The lever of an indoor fuse switch turns on the unit's plastic door, and this bracket carries it there; 3,000 are needed a year. From the pivot axis (x right, y rearward) and the lever's mid-height (z), six 4.2 mm screws hold it on door bosses at y −42, x ±69, z 0 and ±29; the lever's arms turn outside z ±45.5 on 8 mm pins, with ends of 17 mm radius, and their 8 mm push pin, 27 mm from the pivot, must stop 45 degrees either side of straight ahead. An 8 mm cross pin at (−43, −13.2) passes the load to the switch frame, which fills z −38 to 34 behind y −38, with an M8 tie bolt at (−48, 14) that reaches from z −42.3 to 43; a fuse-bay wall stands at x 50 to 54 behind y −21; an over-centre spring pulls with 133 N, 46.5 mm behind the pivot at z −61, and the hand with 250 N, 193 mm from the pivot.

The bracket has to hold the lever's pivots and end its swing in metal, because the door is plastic. At 250 N the push pin carries 250 × 193 / 27 = 1,790 N, or 895 N for each of two flanges. On 3 × 8 mm of edge that is 37 MPa, so 3 mm DC01 is enough, and it folds easily at a 3 mm inside radius.

It is laser-cut and bent into a U. The web fits the 4 mm between bosses and switch frame, and the flanges stand 85 mm apart inside, clear of the frame; their edges are cut back to pass in front of its tie bolt and the fuse-bay wall. Each flange has an 8.2 mm pivot bore and an arc slot 8.6 mm wide whose ends stop the push pin after 90 degrees.

The lower flange runs on into a tab 16 mm wide, bent down 45 mm behind the pivot, where it clears the arm's end. The spring hooks round a 5 mm neck above a wider head. Its pull bends the tab with 133 × 17 / 24 = 94 MPa.

CAD program (OpenSCAD, mm):

```openscad
// Handle bracket.

$fn = 96;

PLAY = 0.3;
SMALL_CLEAR = 4.5;
DOOR_BOSS_Y = 13;
PIVOT = [108, 55];
SWING = 90;
ARM_T = 4.5;
HANDLE_Z = [96, 196];
PUSH_R = 27;
DOOR_PIN_AT = [45, 197];
HANDLE_PIN = 8;
BRACKET_T = 3;
BRACKET_W = 150;
BRACKET_SCREWS = [for (dx = [-69, 69], z = [117, 146, 175]) [PIVOT[0] + dx, z]];
HANDLE_SPRING_Z = 85;
SPRING_TAB = 45;
SPRING_NECK = 5;
HANDLE_MID = (HANDLE_Z[0] + HANDLE_Z[1]) / 2;
HANDLE_HALF = (HANDLE_Z[1] - HANDLE_Z[0]) / 2;
eps = 0.01;

function polar(radius, angle, about = [0, 0]) = about + radius * [cos(angle), sin(angle)];

function from_pivot(place) = place - PIVOT;

DOOR_PIN = polar(DOOR_PIN_AT[0], DOOR_PIN_AT[1], PIVOT);

half = BRACKET_W / 2;
top = HANDLE_HALF - ARM_T;
web = DOOR_BOSS_Y - PIVOT[1];
t = BRACKET_T;
eye = HANDLE_SPRING_Z - HANDLE_MID;

// Points of an arc, both ends included.
function arc(centre, radius, start, end) =
    let (steps = max(2, ceil(abs(end - start) * $fn / 360)))
    [for (i = [0 : steps]) polar(radius, start + (end - start) * i / steps, centre)];

// The arc that rounds corner p between its neighbours a and b.
function round_corner(a, p, b, radius) =
    let (
        u = (a - p) / norm(a - p),
        v = (b - p) / norm(b - p),
        h = acos(u * v) / 2,
        centre = p + radius / sin(h) * (u + v) / norm(u + v),
        from = p + u * radius / tan(h) - centre,
        to = p + v * radius / tan(h) - centre,
        start = atan2(from[1], from[0]),
        turn = atan2(from[0] * to[1] - from[1] * to[0], from * to)
    )
    arc(centre, radius, start, start + turn);

// A polygon; a corner's third number is its own radius.
module outline(corners) {
    n = len(corners);
    xy = [for (c = corners) [c[0], c[1]]];
    polygon([
        for (i = [0 : n - 1])
            let (radius = len(corners[i]) > 2 ? corners[i][2] : 0)
            each radius > 0
                ? round_corner(xy[(i + n - 1) % n], xy[i], xy[(i + 1) % n], radius)
                : [xy[i]]
    ]);
}

// A bent section: its outer corner, and how far its two legs reach from there.
module angle_section(corner, legs, thickness, radius) {
    u = corner[0];
    v = corner[1];
    a = legs[0];
    b = legs[1];
    du = a > 0 ? thickness : -thickness;
    dv = b > 0 ? thickness : -thickness;
    outline([
        [u, v, radius + thickness], [u + a, v], [u + a, v + dv],
        [u + du, v + dv, radius], [u + du, v + b], [u, v + b]
    ]);
}

// A slot about the origin whose ends stop a pin after its swing.
module arc_slot(radius, middle, swing, pin) {
    reach = swing / 2 - PLAY / radius * 180 / PI;
    start = middle - reach;
    end = middle + reach;
    r = pin / 2 + PLAY;
    polygon(concat(
        arc([0, 0], radius + r, start, end),
        arc(polar(radius, end), r, end, end + 180),
        arc([0, 0], radius - r, end, start),
        arc(polar(radius, start), r, start + 180, start + 360)
    ));
}

module slot(length, width) {
    hull()
        for (s = [-1, 1])
            translate([s * (length - width) / 2, 0])
                circle(d = width);
}

// Extrudes a YZ profile, centred on x = 0.
module along_x(width) {
    rotate([90, 0, 90])
        linear_extrude(width, center = true)
            children();
}

// Cuts an XZ profile through the sheet between two y.
module pocket_y(start, end) {
    translate([0, end + eps, 0])
        rotate([90, 0, 0])
            linear_extrude(end - start + 2 * eps)
                children();
}

module half_bracket() {
    along_x(2 * half)
        angle_section([web, top], [3 * t, -top - eps], t, t);
    translate([0, 0, top - t])
        linear_extrude(t)
            difference() {
                outline([
                    [half, web + 3 * t - eps], [half, -28, 3], [46, -24, 5], [10, 13, 8],
                    [-10, 13, 8], [-50, -3, 10], [-half, -28, 3], [-half, web + 3 * t - eps]
                ]);
                translate(from_pivot(DOOR_PIN))
                    circle(d = HANDLE_PIN);
                circle(HANDLE_PIN / 2 + 0.1);
                arc_slot(PUSH_R, 270, SWING, HANDLE_PIN);
            }
}

difference() {
    union() {
        half_bracket();
        mirror([0, 0, 1])
            half_bracket();
        // the handle spring hooks round the neck of this tab
        along_x(16)
            angle_section([SPRING_TAB + t, t - top], [8 - SPRING_TAB, eye - 7 + top - t], t, t);
    }
    pocket_y(SPRING_TAB, SPRING_TAB + t)
        for (s = [-1, 1]) {
            translate([s * (SPRING_NECK / 2 + 5), eye])
                slot(10, 5);
            translate([s * 7.5, eye - 5])
                square([6, 10], center = true);
        }
    pocket_y(web, web + t)
        for (place = BRACKET_SCREWS)
            translate([place[0] - PIVOT[0], place[1] - HANDLE_MID])
                circle(d = SMALL_CLEAR);
}
```
